Body of the spray head under a drone's left tail arm. Liquid passes through a shut-off diaphragm to a spray tip. Heights are below the bracket's flat underside, on the vertical axis.

- Bracket: 4 mm feed hole, an O-ring of 12 mm bore and 1.5 mm cord in a 15 mm recess, M3 threads 18 mm either side, across the arm.
- Valve cap: M22 x 1 thread, level, facing out along the arm, 26 mm down. It clamps a 20.4 mm diaphragm on a face 21 mm out; liquid round the centre lifts it off a central seat.
- Tip cap: slides over a 20 mm barrel ending 65 mm down. Its bore narrows to 18.5 mm round the barrel's end, against which it presses a gasket. It locks over two opposed lugs, 6 mm wide, 3.5 mm high, reaching 12 mm from the axis, tops 55.5 mm down. Their line lies 150° anticlockwise from the outward direction, seen from above.
- A 10 mm strainer stands 18 mm up inside the barrel.
- 4.8 bar, pesticide and fertiliser; 300 a year.

Three passages meet inside one small body, so I arrange them for straight mould cores: one from the top, one from the bottom and one from the valve's face. All have 0.6° of draft. Acetal holds threads and sealing faces well.

Liquid comes down an 11 mm bore into a ring chamber, 16 mm across at the valve's face. In its middle stands a post with the seat, a narrow lip 5.6 mm across, bored through. Pressure in the ring lifts the diaphragm, and liquid returns through the post. A web joins the post to the floor of the chamber, so the way down to the barrel never opens into the ring.

The barrel's 12.5 mm bore clears the strainer. About 2.4 mm of wall remains under the valve's thread, so 4.8 bar gives only 0.48 x 8 / 2.4 = 1.6 MPa. The flange is 4 mm thick with an ear for each screw, and a gusset from the neck toward each ear stiffens it. The lugs are moulded in at 150°, so the cap can lock only with its fan aimed correctly.

CAD program (CadQuery, mm):

```python
"""Left nozzle body. z = 0 lies 20 mm above the bracket's underside; x points outward along the arm."""

import math
import cadquery as cq

CLEAR = {3: 3.4, 4: 4.5}
ARM_ANGLES = [0, 60, 120, 180, 240, 300]
SPRAY_ARMS = [0, 3, 4, 5]
EAR_Y = 18
BRACKET_L = 20
BRACKET_H = 20
FLANGE_T, FLANGE_R, FLANGE_EAR_R, NECK_D, NECK_BORE, GUSSET = 4, 9.8, 5, 18, 11, (14, 9, 3.5)
VALVE_Z = -46
VALVE_D = 22
VALVE_FACE = 21
VALVE_BACK = -10
CHAMBER_D, CHAMBER_BACK, SEAT_D, SEAT_BORE, SEAT_LIP = 16, -6, 8, 4, (5.6, 1.2)
BARREL_D, BARREL_BORE, BARREL_END, BARREL_ROOF, BARREL_NOSE = 20, 12.5, -85, -55.5, (18.2, 2)
NOZZLE_CAP_Z = -71
LUG = (12, 6, 3.5)
LUG_DOWN = 4.5
LUG_IN_CAP = -30
CAP_BEARING = 60
LUG_ANGLES = [(CAP_BEARING + LUG_IN_CAP - ARM_ANGLES[k]) % 180 for k in SPRAY_ARMS]
DRAFT = 0.6


def flange_plan(z):
    """The outline of a band drawn round the neck and the two ears."""
    s = (FLANGE_R - FLANGE_EAR_R) / EAR_Y
    c = math.sqrt(1 - s**2)
    x, y = FLANGE_R * c, FLANGE_R * s
    ear_x, ear_y = FLANGE_EAR_R * c, EAR_Y + FLANGE_EAR_R * s
    tip = EAR_Y + FLANGE_EAR_R
    return (
        cq.Workplane(origin=(0, 0, z))
        .moveTo(x, -y)
        .threePointArc((FLANGE_R, 0), (x, y))
        .lineTo(ear_x, ear_y)
        .threePointArc((0, tip), (-ear_x, ear_y))
        .lineTo(-x, y)
        .threePointArc((-FLANGE_R, 0), (-x, -y))
        .lineTo(-ear_x, -ear_y)
        .threePointArc((0, -tip), (ear_x, -ear_y))
        .close()
    )


def core_pin(d, length, mouth, direction):
    """A drafted bore, d across at its mouth, that runs in the given direction."""
    end_r = d / 2 - length * math.tan(math.radians(DRAFT))
    return cq.Workplane(obj=cq.Solid.makeCone(d / 2, end_r, length, cq.Vector(*mouth), cq.Vector(*direction)))


def valve_core():
    """The ring chamber round the valve's seat, and the bore inside the seat."""
    depth = VALVE_FACE - CHAMBER_BACK
    lean = depth * math.tan(math.radians(DRAFT))
    mouth = (VALVE_FACE, 0, VALVE_Z)
    post = (
        cq.Workplane("XZ", origin=(0, 0, VALVE_Z))
        .polyline([(CHAMBER_BACK, 0), (CHAMBER_BACK, SEAT_D / 2 + lean), (VALVE_FACE - SEAT_LIP[1], SEAT_D / 2), (VALVE_FACE, SEAT_LIP[0] / 2), (VALVE_FACE, 0)])
        .close()
        .revolve(360, (0, 0), (1, 0))
    )
    web = (
        cq.Workplane(origin=(0, 0, VALVE_Z))
        .polyline([(CHAMBER_BACK, -SEAT_D / 2 + 0.2), (SEAT_D / 2, -SEAT_D / 2 + 0.4), (SEAT_D / 2, SEAT_D / 2 - 0.4), (CHAMBER_BACK, SEAT_D / 2 - 0.2)])
        .close()
        .extrude(-CHAMBER_D)
    )
    return (
        core_pin(CHAMBER_D, depth, mouth, (-1, 0, 0))
        .cut(post)
        .cut(web)
        .union(core_pin(SEAT_BORE + 0.5, depth + 0.5, mouth, (-1, 0, 0)))
    )


def inlet_core():
    return core_pin(NECK_BORE, -BRACKET_H - VALVE_Z - NECK_BORE / 2, (0, 0, -BRACKET_H), (0, 0, -1))


def outlet_core():
    slot = (
        cq.Workplane(origin=(CHAMBER_BACK / 3, 0, BARREL_ROOF))
        .slot2D(SEAT_D - 0.5, SEAT_BORE - 0.5)
        .extrude(VALVE_Z - BARREL_ROOF, taper=DRAFT)
    )
    return core_pin(BARREL_BORE, BARREL_ROOF - BARREL_END, (0, 0, BARREL_END), (0, 0, 1)).union(slot)


LUG_TOP = NOZZLE_CAP_Z - LUG_DOWN
lug_angle = LUG_ANGLES[2]

reach, depth, thick = GUSSET
lean = math.tan(math.radians(DRAFT))
seat, rim = -BRACKET_H - FLANGE_T, EAR_Y + 2 * FLANGE_EAR_R

underside = (
    cq.Workplane("YZ")
    .polyline([(0, seat - EAR_Y * lean), (rim, seat + (rim - EAR_Y) * lean), (rim, 0), (-rim, 0), (-rim, seat + (rim - EAR_Y) * lean)])
    .close()
    .extrude(BRACKET_L, both=True)
)
body = flange_plan(-BRACKET_H).extrude(-2 * FLANGE_T).intersect(underside)

for side in (-1, 1):
    gusset = (
        cq.Workplane("XZ", origin=(0, 0, seat + 1))
        .moveTo(0, -depth)
        .rect(thick, 2 * depth)
        .workplane(offset=-side * reach)
        .moveTo(0, -0.75)
        .rect(thick - 1, 1.5)
        .loft(combine=False)
    )
    body = body.union(gusset)

barrel = (
    cq.Workplane("XZ")
    .polyline([(0, seat + 1), (NECK_D / 2, seat + 1), (NECK_D / 2, VALVE_Z + 2), (BARREL_D / 2, VALVE_Z - 2), (BARREL_D / 2, BARREL_END + BARREL_NOSE[1]),
               (BARREL_NOSE[0] / 2, BARREL_END + 1), (BARREL_NOSE[0] / 2, BARREL_END), (0, BARREL_END)])
    .close()
    .revolve(360, (0, 0), (0, 1))
)
valve = (
    cq.Workplane("XZ", origin=(0, 0, VALVE_Z))
    .polyline([(VALVE_BACK - 0.1, 0), (VALVE_BACK, 7), (VALVE_BACK + 3.5, VALVE_D / 2), (VALVE_FACE, VALVE_D / 2), (VALVE_FACE, 0)])
    .close()
    .revolve(360, (0, 0), (1, 0))
)
lugs = (
    cq.Workplane(origin=(0, 0, LUG_TOP))
    .circle(LUG[0])
    .extrude(-LUG[2])
    .intersect(cq.Workplane(origin=(0, 0, LUG_TOP)).rect(4 * LUG[0], LUG[1]).extrude(-LUG[2]))
    .rotate((0, 0, 0), (0, 0, 1), lug_angle)
)
body = body.union(barrel).union(valve).union(lugs)

for core in (valve_core(), inlet_core(), outlet_core()):
    body = body.cut(core)

screw_holes = (
    cq.Workplane(origin=(0, 0, -BRACKET_H + 1))
    .pushPoints([(0, -EAR_Y), (0, EAR_Y)])
    .circle(CLEAR[3] / 2)
    .extrude(-2 * FLANGE_T)
)
result = body.cut(screw_holes)
```
